Design the see-through cover of a toy's magnesium-air cell. It holds the copper sheet, presses the cell together and opens by hand for refilling.

Datum: floor under the cell's tray, centreline; y rearward, mm.
- Tray: rim z 7.4; cell x ±10.3, y −12.8 to 12.3; filling well ahead, y −20.9 to −13.9, with side walls only to z 5.5. The cell's side walls have pockets for the cover's ledges, y ±2.2, out to x ±11.6 and down to z 5.3 there; its front wall has two notches for stops, 2.4 wide at x ±7, down to z 6.8; its back wall has one for the copper's tab, 5.2 wide at x 4.7, also down to z 6.8.
- Above: roof plates at z 8.7, over the back corners from y 11.9; the tray slides 3.5 forward from under them before the cover opens. Beside: rails at x ±13.6.
- Hinge eyes: 2.0 bore, 1.3 gate that opens forward and 30° down, axis y −23.5, z 6.1, x ±8.55 to ±11.35. The gate must pass the pins with the lid folded back 240°.
- Catches: four, 3.6 wide at y ±6.2, faces x ±11.85, undersides z 2.5.
- Copper: 20.2 × 24.1 × 0.25, y −12.5 to 11.6, underside z 6.9, with a rearward tab at x 2.3 to 7.1. It must come out by hand.

The cell pushes up with 3 N and uses 8 mm³ of air a second. Carbon grains of 0.85 must stay inside. 100,000 a year.

It is moulded in clear ABS, 1.1 mm thick at the top, and lies flush at z 8.5.

A platen under the top sinks the copper below the rim. The sheet slides in over two side ledges that lap it by 0.8 mm, up to two stops, and two nibs snap behind it.

Four arms hang from the edges and hook under the catches. Their 45° ramps draw the lid down, and let go when the rear tongue is lifted. As a hook passes, its arm strains by 1.5 × 1.05 × 0.45 / 5.25² = 2.6 %, which needs a life test. Windows above the hooks and ledges let the mould form them without slides.

The windows over the ledges also admit air; the copper under them keeps the grains in. A 3.3 mm hole with a spout takes the drops, and a fence closes the well's low sides. The hinge pins are 1.8 mm, flatted to 1.1 mm to pass the gates.

CAD program (FreeCAD, mm):

```python
"""Lid."""

import FreeCAD as App
import Part
from FreeCAD import Vector
import math

DRAFT = 0.7
LEAN = math.tan(math.radians(DRAFT))
BAY_Z = 58.5
ROOF_Z = 67
CART_HALF, CART_Y, CART_H, SEAM = 13.4, (-22, 13.4), ROOF_Z - BAY_Z, 5.5
CART_WALL, CELL_HALF = 1.1, 10.3
RIM = CART_H - CART_WALL  # the cell's four walls rise to the lid
HINGE, HINGE_BAR_HALF, HINGE_BAR_D = (-23.5, 6.1), 8.4, 2
PIN_D = 1.8
PIN_FLATS = 1.1
KNUCKLE_W = 1.4
LID_OFF, HINGE_GATE = 240, 210
FILL_D, FILL_Y = 3.3, -17.3
AIR_SLOT = (5, (-14.2, -13.2))
LATCH_Y, LATCH_W, LATCH_T, LATCH_X, CATCH_X, CATCH_Z = 6.2, 3.6, 1.05, 12, 11.85, 2.5
LATCH_GRIP, LATCH_PRELOAD = 0.45, 0.1  # the four hooks draw the lid down with about 4 N, and 6 N at the tongue open it
WAIST_HALF, EAR_BAR, LATCH_WINDOW_X = 11.8, 1.1, 10.8
LEDGE_W, COPPER_LEDGE, NIB_X, NIB_H, STOP_X, STOP_W = 4, 0.8, (-6, 0), 0.5, 7, 2
TONGUE_W, TONGUE_Y = 4.6, 16.8
SHEET_PLAY, TAB_PLAY = 0.2, 0.1  # round the sheets, and over and under them
COPPER_HALF = 10.1
COPPER_Y = (-12.5, 11.6)
COPPER_T = 0.25
TAB_X = 4.7
DAM_Y, CELL_BACK = (-13.9, -12.8), CART_Y[1] - CART_WALL
SQUEEZE = 0.5  # how far the copper sinks below the rim; the cell pushes back with about 3 N
COPPER_Z = RIM - SQUEEZE


def prism(points, direction):
    """A closed outline through the points, extruded."""
    return Part.Face(Part.makePolygon([*points, points[0]])).extrude(direction)


def both_sides(points):
    """Closes the points of one side with their mirror image."""
    return [*points, *[(-x, y) for x, y in reversed(points)]]


def about(middle, width):
    return (middle - width / 2, middle + width / 2)


def block(x, y, z):
    return Part.makeBox(x[1] - x[0], y[1] - y[0], z[1] - z[0], Vector(x[0], y[0], z[0]))


def plate(profile, x):
    """A side profile (y, z) between two upright faces."""
    return prism([Vector(x[0], y, z) for y, z in profile], Vector(x[1] - x[0], 0, 0))


def pair(part):
    return [part, part.mirror(Vector(0, 0, 0), Vector(1, 0, 0))]


KNUCKLE_X = [about(HINGE_BAR_HALF + 0.15 + (k + 0.5) * KNUCKLE_W, KNUCKLE_W) for k in range(2)]


def lengthwise(section, y):
    """A cross section (x, z) between two stations."""
    return prism([Vector(x, y[0], z) for x, z in section], Vector(0, y[1] - y[0], 0))


LATCH_CREST = CATCH_Z - LATCH_GRIP + LATCH_PRELOAD


def latch(y):
    """A sprung arm that hangs from the lid's edge and hooks under a catch of the tray. Its 45 degree ramp pulls the lid tight, and lets go when the lid is lifted."""
    tip, inner, foot = CATCH_X - LATCH_GRIP, LATCH_X - (RIM - CATCH_Z) * LEAN, LATCH_CREST - 1.1
    profile = [
        (LATCH_X, RIM), (inner, LATCH_CREST + inner - tip), (tip, LATCH_CREST), (tip, LATCH_CREST - 0.15),
        (LATCH_X + 0.1, foot), (LATCH_X + 0.6, foot), (LATCH_X + LATCH_T - 0.2, CATCH_Z), (LATCH_X + LATCH_T, RIM),
    ]
    # The flanks lean in toward the foot
    half_flanks = [(LATCH_W / 2 - (RIM - level) * LEAN, level) for level in (0, CART_H)]
    flanks = [(y + v, level) for v, level in both_sides(half_flanks)]
    return lengthwise(profile, about(y, 2 * LATCH_W)).common(plate(flanks, (LATCH_WINDOW_X, CART_HALF)))


def ledge():
    """A hook under the copper's edge, with a keel that parts the grains."""
    tip, outer, top = COPPER_HALF - COPPER_LEDGE, CELL_HALF + CART_WALL, COPPER_Z - TAB_PLAY
    return lengthwise([(tip, top - 0.6), (outer - 0.4, top - 1.2), (outer, top - 1.2), (outer, RIM), (tip, RIM)], about(0, LEDGE_W))


def ledge_window():
    """The air window over a ledge; the copper shuts it against the grains."""
    return block((COPPER_HALF - COPPER_LEDGE, CELL_HALF), about(0, LEDGE_W), (COPPER_Z - TAB_PLAY, CART_H))


def nib(x):
    """One of two nibs that snap behind the copper."""
    y, top = COPPER_Y[1] + 0.05, COPPER_Z + COPPER_T
    foot, back = top - NIB_H, CELL_BACK - SHEET_PLAY
    return plate([(y, RIM), (y, foot), (y + 0.15, foot), (back, top), (back, RIM)], about(x, STOP_W))


def hinge_bar():
    """A round bar on a web that joins it to the lid's front."""
    y, z = HINGE
    radius, half_web = HINGE_BAR_D / 2, CART_WALL / 2
    root = y + math.sqrt(radius**2 - half_web**2)
    upper, lower = Vector(-HINGE_BAR_HALF, root, z + half_web), Vector(-HINGE_BAR_HALF, root, z - half_web)
    arc = Part.Arc(upper, Vector(-HINGE_BAR_HALF, y - radius, z), lower).toShape()
    web = Part.makePolygon([
        lower,
        Vector(-HINGE_BAR_HALF, CART_Y[0], z - half_web),
        Vector(-HINGE_BAR_HALF, CART_Y[0], z + half_web),
        upper,
    ])
    return Part.Face(Part.Wire([arc, *web.Edges])).extrude(Vector(2 * HINGE_BAR_HALF, 0, 0))


def hinge_pin():
    """A flatted pin that runs through the bar and out at both ends."""
    y, z = HINGE
    half = KNUCKLE_X[1][1]
    pin = Part.makeCylinder(PIN_D / 2, 2 * half, Vector(-half, y, z), Vector(1, 0, 0))
    flats = block((-half - 1, half + 1), about(y, 2 * PIN_D), about(z, PIN_FLATS))
    flats.rotate(Vector(0, y, z), Vector(1, 0, 0), HINGE_GATE - LID_OFF)
    return pin.common(flats)


def make_lid():
    front, back = CART_Y
    ear, waist = LATCH_X + LATCH_T, about(LATCH_Y, LATCH_W + 2 * EAR_BAR)

    # Top, drawn in between the latches' ears, with a lifting tongue; a fence closes the filling well
    half_edge = [(WAIST_HALF, waist[0]), (ear, waist[0]), (ear, waist[1]), (CART_HALF, waist[1])]
    edge = [(CART_HALF, front), *[(x, -y) for x, y in reversed(half_edge)], *half_edge, (CART_HALF, back)]
    lid = prism([Vector(x, y, RIM) for x, y in both_sides(edge)], Vector(0, 0, CART_H - RIM))
    lid = lid.fuse([
        block(about(-TAB_X, TONGUE_W), (back, TONGUE_Y), (RIM, CART_H)),
        *pair(block((CELL_HALF, CELL_HALF + CART_WALL), (front, DAM_Y[0] - SHEET_PLAY), (SEAM, RIM))),
        block((-CART_HALF, CART_HALF), (front, front + CART_WALL), (SEAM, RIM)),
    ]).removeSplitter()

    # A lead-in takes the back corners under the roof's plates
    lid = lid.cut(pair(plate([(back - 0.8, CART_H), (back, CART_H), (back, CART_H - 0.35)], (CELL_HALF - 0.3, CART_HALF))))

    # A platen sinks the copper into the cell; it slides in over two ledges, up to two stops
    lid = lid.fuse([
        block((-COPPER_HALF, COPPER_HALF), (COPPER_Y[0] - TAB_PLAY, COPPER_Y[1] + 0.05), (COPPER_Z + COPPER_T, RIM)),
        *pair(ledge()),
        *pair(block(about(STOP_X, STOP_W), (DAM_Y[0] + SHEET_PLAY, COPPER_Y[0] - TAB_PLAY), (COPPER_Z, RIM))),
        *[nib(x) for x in NIB_X],
    ]).removeSplitter()

    # Filling hole with its spout
    lid = lid.fuse(Part.makeCylinder(FILL_D / 2 + CART_WALL, RIM - SEAM, Vector(0, FILL_Y, SEAM))).removeSplitter()
    sink_radius = FILL_D / 2 + 0.3
    sink_depth = sink_radius / math.tan(math.radians(82 / 2))
    lid = lid.cut(Part.makeCylinder(FILL_D / 2, CART_H + 1, Vector(0, FILL_Y, 0)))
    lid = lid.cut(Part.makeCone(0, sink_radius, sink_depth, Vector(0, FILL_Y, CART_H - sink_depth)))

    # Air windows, and the latches, whose own windows reach over the cell's walls but not over the cell
    lid = lid.cut([block(about(0, AIR_SLOT[0]), AIR_SLOT[1], (RIM, CART_H)), *pair(ledge_window())])
    for y in (-LATCH_Y, LATCH_Y):
        lid = lid.cut(pair(block((LATCH_WINDOW_X, LATCH_X), about(y, LATCH_W), (RIM, CART_H))))
        lid = lid.fuse(pair(latch(y)))

    # Hinge bar with a flatted pin at each end
    lid = lid.cut(pair(block((HINGE_BAR_HALF, KNUCKLE_X[1][1] + SHEET_PLAY), (front, front + CART_WALL + SHEET_PLAY), (SEAM, RIM))))
    lid = lid.fuse(hinge_bar()).removeSplitter()
    return lid.fuse(hinge_pin()).removeSplitter()


result = make_lid()
Part.show(result)
```
